This part carries 2 kg of air valves inside a sheet-metal box on a turning head. Coordinates are forward/up in mm; depth runs outward from its back face.

- Mounting: M6 at forward -158 and 72, up 1135 and 1272, on 10 mm spacers.
- Valves have 3 mm feet and M5 x 8 screws, in pairs. Forward -138/-98: up 1174, 1211, 1247, 1283, 1319, 1355. Others: -66/30 at 1120; 17/47 at 1152; 13/37 and -62/-38 at 1282; -65/-25 at 1228; -69/-41 at 1264; -160/-56 at 1384.
- Tube grommet: 50 mm hole at -52/1165.
- Cover: M5 at depth 22, through inside faces at forward 90.5 (up 1120, 1330) and up 1073.5 (forward -140, 40).
- Roof, fixed to this part: underside 1426 at forward -120, falling 13 degrees forward. Beside this plate it ends at forward -125. The same sheet forms the box's rear wall, inside face at forward -236.5.
- A moving post sweeps everything from forward -225 to -185 and above 1123.
- 200 a year.

There are only 10 mm behind the plate, so nuts on the back would be awkward to reach. I tap the valve holes straight into the plate. An M5 x 8 screw through a 3 mm foot leaves 5 mm of thread, and that sets the thickness: 5 mm S235, about six turns of M5.

The outline is laser-cut with all its holes. Two 32 mm flanges, folded outward along the front and bottom, stiffen the plate and take the cover's M5 threads at depth 22. Their outer faces lie on the cover's inside faces.

The top edge follows the sloping roof, so that the two can be welded. Behind forward -170 the plate is cut away above 1112. This leaves the moving post 15 mm in front and 11 mm below, and still leaves 7.5 mm of plate behind the rearmost screw hole.

CAD program (build123d, mm):

```python
"""Left valve plate. X is forward and Y is up; the back face lies on z = 0, and depth runs outward along -Z."""

import math
from build123d import *

DOWN = (Align.CENTER, Align.CENTER, Align.MAX)
CLEAR = {5: 5.5, 6: 6.6, 8: 9, 10: 11, 12: 13.5, 20: 22}  # clearance holes, ISO 273


def ahead(point, length, angle):
    return point[0] + length * math.cos(math.radians(angle)), point[1] + length * math.sin(math.radians(angle))


def plus(point, offset):
    return point[0] + offset[0], point[1] + offset[1]


def zigzag(*names, step=10):
    """Ports for 4 mm tube, in two staggered rows."""
    return {name: (step * (k - (len(names) - 1) / 2), 5 * (-1) ** k, 4) for k, name in enumerate(names)}


SHEET = 1.5
BOX_REAR = -238
BOX_FRONT = 92
BOX_BOTTOM = 1072
BOX_TOP = 1438
BOX_IN = 85
BOX_RIDGE = -164
BOX_SLOPE = 13
BOX_NOTCH = (-125, 1357, 118)  # how far forward, down and out (from the arm's middle) the box's roof and rear wall are notched for the balancer post
BOX_SCREWS_FRONT, BOX_SCREWS_BOTTOM, BOX_SCREW_Y = (1120, 1330), (-140, 40), 107
VALVE_PLATE_T = 5
VALVE_FLANGE = 32
VALVE_PLATE_TOP = 1372
POST_ROOM = (-170, 1112)  # the left plate is cut away behind and above this corner, for the balancer post
VALVE_PLATE_SCREWS = [(u, z) for u in (-158, 72) for z in (1135, 1272)]
TUBE_PASS, TUBE_PASS_D = (-52, 1165), 50
DISTRIBUTOR_TUBES = dict(main=10, empty=8, inlet=10, balance=8, brake=8, tool=8)
DISTRIBUTOR = (148, 22, 26), {name: (x, 0, d) for x, (name, d) in zip(range(-60, 61, 24), DISTRIBUTOR_TUBES.items())}, [(-48, 18), (48, 18)]
PILOT_REGULATOR = (36, 36, 36), dict(inlet=(-25, 0, 8), outlet=(25, 0, 8)), [(-12, -26), (12, -26)]
MAIN_REGULATOR = (50, 50, 50), dict(outlet=(-36, 0, 10), inlet=(36, 0, 10), pilot=(0, 60, 6)), [(-15, -33), (15, -33)]
SIGNAL_BODY, SIGNAL_SCREWS = (64, 20, 28), [(-20, 17), (20, 17)]
SELECTOR = (76, 20, 28), dict(empty=(-30, 0, 8), **zigzag("load", "on", "off", "outlet", "outlet_2", step=8)), SIGNAL_SCREWS
UNLOAD_VALVE = SIGNAL_BODY, zigzag("outlet", "inlet", "pilot_2", "pilot"), SIGNAL_SCREWS
INTERLOCK_VALVE = SIGNAL_BODY, zigzag("inlet", "outlet_2", "pilot_2", "pilot", "outlet"), SIGNAL_SCREWS
MATCH_VALVE = SIGNAL_BODY, zigzag("setting", "inlet_2", "outlet", "cylinder", "inlet"), SIGNAL_SCREWS
SHUTTLE_VALVE = SIGNAL_BODY, zigzag("outlet", "start", "free", "free_2"), SIGNAL_SCREWS
LATCH_VALVE = SIGNAL_BODY, zigzag("pilot", "pilot_2", "outlet", "start", "hold"), SIGNAL_SCREWS
RAMP_THROTTLE = (44, 20, 28), dict(inlet=(15, 0, 4), outlet=(-15, 0, 4)), [(-14, 17), (14, 17)]
PILOT_TANK = ((60, 20, 10), dict(inlet=(20, 0, 4), outlet=(-20, 0, 6)), [(-52, 0), (52, 0)])
BRAKE_VALVE = (64, 34, 28), dict(inlet=(8, -8, 8), pilot=(24, -8, 4), free=(-24, -8, 4), reach=(-24, 8, 6), slew=(-4, 8, 8), lift=(16, 8, 8)), [(-20, 24), (20, 24)]
SIGNAL_VALVES = dict(latch=LATCH_VALVE, shuttle=SHUTTLE_VALVE, match=MATCH_VALVE, interlock=INTERLOCK_VALVE, unload=UNLOAD_VALVE)
SIGNAL_ROW, SIGNAL_PITCH = (-118, 1194), 36
LEFT_VALVES = dict(distributor=(DISTRIBUTOR, (-18, 1102)), main=(MAIN_REGULATOR, (32, 1185)), empty=(PILOT_REGULATOR, (25, 1308)), balance=(PILOT_REGULATOR, (-50, 1308)),
                   selector=(SELECTOR, (-45, 1211)), throttle=(RAMP_THROTTLE, (-55, 1247)), pilot_tank=(PILOT_TANK, (-108, 1384)), brake=(BRAKE_VALVE, (SIGNAL_ROW[0], 1150)),
                   **{name: (kind, plus(SIGNAL_ROW, (0, k * SIGNAL_PITCH))) for k, (name, kind) in enumerate(SIGNAL_VALVES.items())})
LEFT_TAPS = [plus(at, screw) for kind, at in LEFT_VALVES.values() for screw in kind[2]]


def flange_section(start, end, thickness, height, radius):
    """Bend and leg of a flange that rises right of the edge from start to end."""
    along, outside = (Vector(*end) - Vector(*start)).normalized(), radius + thickness
    with BuildSketch(Plane(Vector(*start), x_dir=along.cross(Vector(0, 0, 1)), z_dir=-along)) as section:
        with Locations((0, outside)):
            Circle(outside)
            Circle(radius, mode=Mode.SUBTRACT)
        Rectangle(outside, outside, align=Align.MIN, mode=Mode.INTERSECT)
        with Locations((radius, outside)):
            Rectangle(thickness, height - outside, align=Align.MIN)
    return section.sketch


def fold(start, end, thickness, height, radius=None):
    """The inside radius is one thickness, unless given."""
    extrude(flange_section(start, end, thickness, height, radius or thickness), amount=-math.dist(start, end))


def bore(points, diameter, top, depth=None, lead=0):
    """Holes down from the face at height top; a blind one ends flat."""
    with Locations([(*point, top) for point in points]):
        Cylinder(diameter / 2, depth or 500, align=DOWN, mode=Mode.SUBTRACT)
        if lead:
            Cone(diameter / 2, diameter / 2 + lead, lead, align=DOWN, mode=Mode.SUBTRACT)


def screw_holes(diameter, height, depth):
    """Holes for the cover screws through the front and bottom flanges."""
    with Locations([Location((BOX_FRONT, z, height), (0, 90, 0)) for z in BOX_SCREWS_FRONT] + [Location((u, BOX_BOTTOM, height), (90, 0, 0)) for u in BOX_SCREWS_BOTTOM]):
        Cylinder(diameter / 2, depth, align=DOWN, mode=Mode.SUBTRACT)


def box_roof(u):
    """Point of the box's top at u, and the slope there."""
    slope = BOX_SLOPE if u > BOX_RIDGE else 0
    return (u, BOX_TOP - (u - BOX_RIDGE) * math.tan(math.radians(slope))), -slope


def under_roof(u):
    point, slope = box_roof(u)
    return ahead(point, SHEET, slope - 90)


def valve_plate(back, taps):
    """The outline runs on from the top of the front flange through the points of back."""
    thick = VALVE_PLATE_T
    rear, front, bottom = back[-1][0], BOX_FRONT - SHEET - 2 * thick, BOX_BOTTOM + SHEET + 2 * thick
    with BuildPart() as part:
        with BuildSketch():
            Polygon((rear, bottom), (front, bottom), (front, VALVE_PLATE_TOP), *back, align=None)
        extrude(amount=thick)
        fold((rear, bottom), (front - thick, bottom), thick, VALVE_FLANGE)
        fold((front, bottom + thick), (front, VALVE_PLATE_TOP), thick, VALVE_FLANGE)
        bore([TUBE_PASS], TUBE_PASS_D, thick)
        bore(VALVE_PLATE_SCREWS, CLEAR[6], thick)
        bore(taps, 5, thick)
        screw_holes(5, BOX_SCREW_Y - BOX_IN, SHEET + thick + 1)
    return part.part


seam = [under_roof(u) for u in (BOX_FRONT - 25, BOX_NOTCH[0] + 5)]
back = [*seam, (POST_ROOM[0], seam[1][1] - 20), POST_ROOM, (BOX_REAR + SHEET, POST_ROOM[1])]
with BuildPart() as part:
    add(mirror(valve_plate(back, LEFT_TAPS), Plane.XY, mode=Mode.PRIVATE))

result = part.part
```
